Front shell for the lower body of a toy robot, seen as its belly and belt; it becomes the underside when the toy lies down as a car. Datum: x from the centre plane, y rearward from the drive axle, z up from the floor, standing, in mm.

- Lies on a frame whose face is at y -12.6 up to z 128, then slopes to y -1.6 at z 168. 2.9 x 13 screws go rearward at (±13.8, z 87) and (±12, z 108.5) into a shell behind the 1.6 frame.
- With that shell it grips a 14 mm upright post at y -11. The post has a square neck, 10.4 over flats, a corner forward, from z 98 to 100.4. Twist up to 1.9 N m.
- A gearbox, x ±9.4, reaching y -29, rises through its top. The chest begins at z 172.
- A trim panel lies on y -28, with a 2.2 screw at z 112.
- Keep within x ±38.6 and ahead to y -46 at most.
- 100,000 a year.

The post is the only link to the robot's base, so the grip comes first. A cross rib, 2 mm thick, fits the neck's front corner. With its counterpart behind, it stops the body from turning on the post or lifting off. A round seat at the foot steadies the post lower down. Two of the four screws sit close above the neck and two below, so they clamp the joint directly.

These screws would be far too short from the front skin. Deep wells bring their heads to y -14.4, just ahead of the frame.

The rest is a hollow ABS shell with 1.6 mm walls, injection moulded and drawn along y, so belt, buckle and rails cost no slides. Its rim follows the frame's slope. The waist is open behind and at the top, where the gearbox passes with 0.7 mm on each side. The buckle is the foremost point at y -41.8, 4 mm inside the limit, so it clears the floor when the toy lies down.

The model, in CadQuery:

```python
"""Belly."""

import math
import cadquery as cq

WALL = 1.6
DRAFT, FINE = 1, 0.6  # degrees on walls, and on ribs, bosses and holes
SHUT = 3  # degrees on edges where the parting steps, so that steel shuts on steel without galling
COVE, ROOT = WALL / 2, WALL / 4  # radii inside the shells: where walls meet, and at the roots of ribs
BIG = dict(clear=3.2, well=6.2)
SMALL = dict(pilot=1.8, boss=4.6)


def mirrored(half):
    """An outline from its +x half."""
    return [*half, *[(-p[0], *p[1:]) for p in reversed(half) if p[0]]]


def pair(*points):
    return [(s * p[0], *p[1:]) for p in points for s in (1, -1)]


HIP = (-11, 43)
POST_D = 14
POST_NECK = (55, 57.4)
POST_FLATS = 10.4
HEM, WAIST_TOP = 81.5, 171.6
FRAME_LINE = [(HIP[0], 60), (HIP[0], 128), (0, 168), (0, 200)]
BELLY_SCREWS, BELLY_Y = pair((13.8, 87), (12, 108.5)), -28
PANEL_SCREW = (0, 112)


def taper(a, b, draft):
    return abs(b - a) * math.tan(math.radians(draft))


def block(x0, x1, z0, z1, a, b, draft=DRAFT, radius=0):
    """A rectangle in the front view, drawn out from y = a to b. It narrows by the draft on the way."""
    wires = []
    for depth, inset in ((a, 0), (b, taper(a, b, draft))):
        plane = cq.Workplane("XZ", origin=((x0 + x1) / 2, depth, (z0 + z1) / 2))
        wire = plane.rect(x1 - x0 - 2 * inset, z1 - z0 - 2 * inset).val()
        wires.append(wire.fillet2D(radius - inset, wire.Vertices()) if radius else wire)
    return cq.Solid.makeLoft(wires, True)


def rod(at, d, a, b, draft=FINE):
    """A round peg or hole along y, d across at a, that narrows by the draft toward b."""
    return cq.Solid.makeCone(d / 2, d / 2 - taper(a, b, draft), abs(b - a), cq.Vector(at[0], a, at[1]), cq.Vector(0, b - a, 0))


def boss(at, d, tip, root):
    return rod(at, d, tip, root, -FINE)


def behind(line, shift=0):
    """All that lies behind a line in the side view."""
    points = [*[(p[0] + shift, p[1]) for p in line], (120, line[-1][1]), (120, line[0][1])]
    return cq.Workplane("YZ").polyline(points).close().extrude(100, both=True)


def facets(points):
    """A faceted solid round its corner points."""
    points = [cq.Vector(*p) for p in points]
    sides = {}  # the corners of each side, and the way it looks
    for i, a in enumerate(points):
        for j, b in enumerate(points[:i]):
            for c in points[:j]:
                normal = (b - a).cross(c - a)
                if normal.Length < 1e-6:
                    continue
                normal = normal.normalized()
                heights = [(p - a).dot(normal) for p in points]
                if min(heights) > -1e-6:
                    normal = normal * -1
                elif max(heights) > 1e-6:
                    continue
                sides[tuple(k for k, h in enumerate(heights) if abs(h) < 1e-6)] = normal
    faces = []
    for corners, normal in sides.items():
        ring = [points[k] for k in corners]
        middle = sum(ring, cq.Vector(0, 0, 0)) * (1 / len(ring))
        u = (ring[0] - middle).normalized()
        v = normal.cross(u)
        ring = sorted(ring, key=lambda p: math.atan2((p - middle).dot(v), (p - middle).dot(u)))
        faces.append(cq.Face.makeFromWires(cq.Wire.makePolygon(ring, close=True)))
    return cq.Solid.makeSolid(cq.Shell.makeShell(faces))


def inside(solid, wall=WALL, cove=COVE):
    """The room in a faceted solid; it runs out through the back. cove: the radius in all its corners."""
    room = cq.Workplane("XY").box(200, 200, 200).translate(solid.Center())
    for face in solid.Faces():
        normal = face.normalAt()
        step = 2 if normal.y > 0.99 else -wall - cove
        plane = cq.Plane(origin=face.Center() + normal * step, normal=normal)
        room = room.cut(cq.Workplane(plane).box(600, 600, 300, centered=(True, True, False)))
    shells = room.solids().val().shell([], cove, 1e-6).Shells()
    return cq.Solid.makeSolid(max(shells, key=lambda s: s.BoundingBox().DiagonalLength))


def post_seat():
    """The round seat in the torso's foot."""
    return cq.Workplane("XY", origin=(0, HIP[0], HEM - 20)).circle((POST_D + 0.1) / 2).extrude(24)


def neck_rib(tip, root):
    """One jaw of the seat that grips the post's square neck."""
    low, high = (HIP[1] + z for z in POST_NECK)
    diamond = cq.Workplane("XY", origin=(0, HIP[0], low - 2)).polygon(4, POST_FLATS * math.sqrt(2)).extrude(high - low + 4)
    return block(-11, 11, low + 0.2, high - 0.2, tip, root, -FINE).cut(diamond.val())


def waist():
    return facets(pair((11.6, -31, 150), (11.6, -31, WAIST_TOP), (14.5, 2, 149), (14.5, 2, WAIST_TOP + 0.5)))


def waist_room():
    """The arm gearbox rises through it into the chest."""
    return cq.Workplane(obj=block(-10.1, 10.1, 151.6, 176, -29.5, 3, -SHUT)).faces("<Y").edges("|Z").fillet(COVE).val()


def belly_parts():
    y = BELLY_Y
    side = [(16, -20, 132), (35.5, -20, 132), (36.5, -20, 156), (16, -20, 156), (37.8, -17, 130.5), (15, 2, 130), (38.3, 2, 130), (38.3, 2, 158.5), (37.8, -17, 157.5), (15, 2, 158.5)]
    return [facets(pair((18.5, y, HEM + 0.3), (23.6, y, 150), (24.5, 2, HEM - 0.25), (29, 2, 150.5))),
            facets(pair((29.6, -35.5, 143.6), (29.8, -35.5, 154.6), (29, -32, 158.4), (31.5, -31, 143.5), (31.6, -31, 157), (33, 2, 142.9), (33, 2, 159))),
            facets(side),
            facets([(-p[0], *p[1:]) for p in side])]


BUCKLE = mirrored([(7, 118.6), (12, 124), (12.2, 146.4)])

y, rim = BELLY_Y, HIP[0] - WALL
buckle = facets([*[(x, y + 0.5, z) for x, z in BUCKLE], *pair((5.6, -35.6, 119.2), (10.6, -37, 124.5), (10.4, -41, 136.5), (10.5, -40.4, 139), (11, -36, 146))])
hollow = inside(buckle)
parts = belly_parts()
belly = cq.Workplane(obj=parts[0].fuse(*parts[1:], waist(), buckle))

# rails round the panel
rails = (
    cq.Workplane("XZ", origin=(0, y + 0.5, 0))
    .polyline([(15.6, 91), (18.9, 91), (22.6, 144), (18.4, 144)])
    .close()
    .extrude(2.5, taper=12)
    .mirror("YZ", union=True)
)
belly = belly.union(rails).union(block(-14, 14, HEM + 0.4, HEM + 3, y + 0.5, y - 2, 6))

# the belt's end blocks and the buckle's cap
ends = cq.Workplane(obj=block(21.8, 29.4, 143.9, 154.4, -35.3, -36.3, 15, 0.6)).mirror("YZ", union=True)
cap = cq.Workplane(obj=buckle).translate((0, -0.8, 0)).intersect(cq.Workplane(obj=block(-9.9, 9.9, 136.2, 145.2, -34, -43, DRAFT, 1)))
belly = belly.union(ends).union(cap)

for at in BELLY_SCREWS[:2]:
    belly = belly.union(rod(at, 9.2, y + 0.5, y - 2.3, 4))

front = cq.Workplane("XY").box(200, 120 - 33.8, 60, centered=(True, False, False)).translate((0, -120, 100))
raised = hollow.translate(cq.Vector(0, 0, 1.2)).cut(front.val())
rooms = [inside(part) for part in parts]
room = rooms[0].fuse(*rooms[1:], waist_room(), hollow, raised)
towers = [boss(at, BIG["well"] + 2.2, rim, y) for at in BELLY_SCREWS]
room = room.cut(*towers, boss(PANEL_SCREW, SMALL["boss"], y + 6, y), neck_rib(rim, y))
roots = cq.selectors.BoxSelector((-13, y + WALL - 0.1, 95), (13, y + WALL + 0.1, 116))
belly = belly.cut(cq.Workplane(obj=room).solids().edges(roots).fillet(ROOT))
belly = belly.cut(behind(FRAME_LINE, -WALL)).cut(post_seat())

for at in BELLY_SCREWS:
    belly = belly.cut(rod(at, BIG["well"] + 0.1, y - 2.3, rim - 1.8))
belly = belly.cut(cq.Workplane("XZ", origin=(0, rim, 0)).pushPoints(BELLY_SCREWS).circle(BIG["clear"] / 2).extrude(3))
belly = belly.cut(rod(PANEL_SCREW, SMALL["pilot"], y, y + 6))

result = belly
```
